- Cover over the shoulder motor of a spray robot:
  - Datum: shoulder axis at the turret's seam face; x rearward, y up, depth outward.
  - Seam outline: radius 107 about the axis, running into a lobe of radius 50 about (57, −114).
  - M6 threads in the turret at (33, 91), (−97, 0), (−33, −91) and (97, −75). A gasket, 0.8 mm when squeezed, lies between.
  - Motor: about 141 mm across its corners up to depth 50, then an encoder of Ø97 up to depth 76. Its two plugs point down toward the lobe, and their leads enter them from the turret's side. The encoder's plug is 22 mm square, centred on (22, −74), from depth 54 to 76, and reaches 90 mm from the axis.
  - Inside pressure 3 mbar; outside, solvent paint that is wiped off.
  - Yearly need: 300.

The cap is a deep, closed shell with an irregular outline. At 300 a year a sand pattern pays and a die doesn't, so it is cast in A356 with 5 mm walls and 1° draft. Only the seam is milled, then four holes are drilled.

It stands 83.2 mm high. Less the wall and plus the gasket, that leaves 3 mm over the encoder. The first 43 mm is a nearly straight skirt round the motor's body. Above it the wall slopes in by 30 mm, since beyond depth 50 the slimmer encoder needs less room. The lobe runs up the whole cap for the encoder's plug, which reaches 90 mm from the axis at depth 76, where the round part is only 76 mm in radius inside.

Each screw sits in a pocket open to the side, 15 mm wide at its floor, on 9 mm of metal. That allows short screws in a tall cap, and paint can be wiped out sideways.

CAD program (FreeCAD, mm):

```python
"""Shoulder cap. Its seam lies on z = 0, a squeezed gasket (0.8 mm) outward of the turret's seam face; x and y are the brief's."""

import FreeCAD as App
import Part
from FreeCAD import Vector
from math import acos, atan2, cos, degrees, radians, sin, tan

DRAFT = 1  # on what leaves the sand
CORE_ROUND = 3  # on the edges of cores
STOCK = 3  # on cast faces that are machined
GASKET_GAP = 0.8
CLEARANCE = {3: 3.4, 4: 4.5, 5: 5.5, 6: 6.6, 8: 9, 10: 11}


def polar(radius, angle):
    return radius * cos(radians(angle)), radius * sin(radians(angle))


def lean(length):
    """What the draft takes over that length."""
    return length * tan(radians(DRAFT))


BARREL_R = 109
CAP_SEAM = -122
CAP_END = -206
CAP_SKIRT = 43
CAP_BEVEL = 30
LOBE_X, LOBE_Z = 57, -114  # the bulge over the motor's plugs, from the shoulder axis
CAP_SCREW_SIZE = 6
CAP_SCREW_GRIP = 9 + GASKET_GAP  # what lies between head and thread
CAP_SCREW_POINTS = [*(polar(97, angle) for angle in (70, 180, 250)), (97, -75)]
CAP_SLOT_WAYS = 70, 180, 250, 0
ALU_WALL = 5


def band(circles, z, grow=0):
    """The outline at height z of a band drawn anticlockwise round circles (x, y, r); a negative r is a hollow."""
    circles = [(Vector(x, y, z), r + grow) for x, y, r in circles]
    normals = []
    for (a, ra), (b, rb) in zip(circles, circles[1:] + circles[:1]):
        way = b - a
        normals.append(degrees(atan2(way.y, way.x) - acos((ra - rb) / way.Length)))
    arcs = []
    for (centre, r), start, end in zip(circles, normals[-1:] + normals, normals):
        sweep = (end - start) % 360 if r > 0 else -((start - end) % 360)
        arcs.append([centre + Vector(*polar(r, start + sweep * share), 0) for share in (0, 0.5, 1)])
    edges = []
    for arc, following in zip(arcs, arcs[1:] + arcs[:1]):
        edges.append(Part.Arc(*arc).toShape())
        edges.append(Part.LineSegment(arc[2], following[0]).toShape())
    return Part.Wire(edges)


def teardrop(z, grow=0):
    """The shoulder's outline at the turret's parting, 122 mm inward of the seam: the barrel, and the lobe that hangs from it."""
    blend = 30
    return band([(0, 0, BARREL_R), (*polar(BARREL_R + blend + 0.5, 252), -blend), (LOBE_X, LOBE_Z, BARREL_R - LOBE_X)], z, grow)


def with_slots(body, points, ways, width, floor, top):
    """A cap, or its core, with pockets for screw heads that are open to the side."""
    height = top - floor
    wide = 2 * lean(height)
    narrow = wide - height * tan(radians(2 * DRAFT))
    for (x, y), angle in zip(points, ways):
        dx, dy = polar(30, angle)
        circles = [(x, y, width / 2), (x + dx, y + dy, width / 2)]
        slot = Part.makeLoft([band(circles, floor, narrow), band(circles, top, wide)], True, True)
        body = body.cut(slot)
    return body


def shoulder_cap_body(wall=0):
    """From the seam outward: a short skirt, then the bevel."""
    height = CAP_SEAM - GASKET_GAP - CAP_END
    slope = atan2(CAP_BEVEL, height - CAP_SKIRT)
    knee, start = CAP_SKIRT - wall * tan(slope / 2), lean(CAP_SEAM + STOCK) - wall
    top = height - wall
    at_knee = start - lean(knee + STOCK)
    at_top = at_knee - (top - knee) * tan(slope)
    body = Part.makeLoft([teardrop(-STOCK, start), teardrop(knee, at_knee), teardrop(top, at_top)], True, True)
    if wall:
        rim = [e for e in body.Edges if all(abs(v.Z - top) < 0.001 for v in e.Vertexes)]
        body = body.makeFillet(CORE_ROUND, rim)
    return body


def shoulder_cap_outside():
    return with_slots(shoulder_cap_body(), CAP_SCREW_POINTS, CAP_SLOT_WAYS, 15, CAP_SCREW_GRIP - GASKET_GAP, 75)


def shoulder_cap_room():
    return with_slots(shoulder_cap_body(ALU_WALL), CAP_SCREW_POINTS, CAP_SLOT_WAYS, 15 + 2 * ALU_WALL, -STOCK - 1, 75)


cap = shoulder_cap_outside().cut(shoulder_cap_room())

# seam
cap = cap.cut(Part.makeBox(230, 290, STOCK + 4, Vector(-115, -28 - 145, -STOCK - 4)))

# screw holes
for x, y in CAP_SCREW_POINTS:
    cap = cap.cut(Part.makeCylinder(CLEARANCE[CAP_SCREW_SIZE] / 2, CAP_SCREW_GRIP - GASKET_GAP + 1, Vector(x, y, -0.5)))

result = cap.removeSplitter()
Part.show(result)
```
